The exhaust of our drone's engine makes a bend under the belly, and its heat must be kept from the belly ahead and the inner edges of two plastic fuel tanks. Measure aft from the middle of the aircraft, and down from the underside of the lower frame plate. The 22 mm pipe comes forward to 157 mm aft, where its axis is 71 mm down and 25 mm right of centre. The tanks start at 125 mm aft, 67 mm either side of centre. Two M3 threads in the plate lie 165 mm aft, 20 mm either side of centre, and the plate's edge is at 188 mm. The shield carries only its own weight, in rotor wash and engine vibration. Sixty a year.

What has to be stopped is mainly radiation going up and forward. A bent sheet does both: one leaf lies flat on the plate above the pipe, and the other drops in front of it.

The upright leaf stands 130 mm aft, ahead of the pipe and with 26 mm of air between them. It is 70 mm deep, down to about the pipe's axis. The flat leaf is 56 mm long and ends 2 mm short of the plate's edge, with two 3.4 mm holes for the screws. The shield is 110 mm wide, which shades the belly and most of the left tank's inner edge. The pipe lies right of centre, so the right tank's edge is shaded only in part, and its temperature has to be measured.

The material is 1 mm 5052-H32, which takes the single bend at a 1 mm inside radius. It stays unpainted, because bare aluminium throws heat back and a black surface would soak it up.

The part in CadQuery (millimetres):

```python
"""Heat shield."""

import cadquery as cq

CLEAR = {3: 3.4, 4: 4.5, 5: 5.5}  # ISO 273 medium clearance holes
SHIELD_SCREWS = [(-165, -20), (-165, 20)]
SHROUD_T = 1
SHIELD_X, SHIELD_W, SHIELD_L, SHIELD_DROP = -130, 110, 56, 70


def bent_strip(x, drop, length, t, plane):
    """The section of a sheet with one bend: down by drop and back by length from its outer corner."""
    return (
        cq.Workplane(plane)
        .moveTo(x, -drop)
        .lineTo(x, -2 * t)
        .tangentArcPoint((-2 * t, 2 * t))
        .lineTo(x - length, 0)
        .lineTo(x - length, -t)
        .lineTo(x - 2 * t, -t)
        .tangentArcPoint((t, -t))
        .lineTo(x - t, -drop)
        .close()
    )


shield = bent_strip(SHIELD_X, SHIELD_DROP, SHIELD_L, SHROUD_T, "XZ").extrude(SHIELD_W / 2, both=True)
screw_holes = (
    cq.Workplane("XY")
    .workplane(offset=-SHROUD_T)
    .pushPoints(SHIELD_SCREWS)
    .circle(CLEAR[3] / 2)
    .extrude(SHROUD_T)
)

result = shield.cut(screw_holes)
```
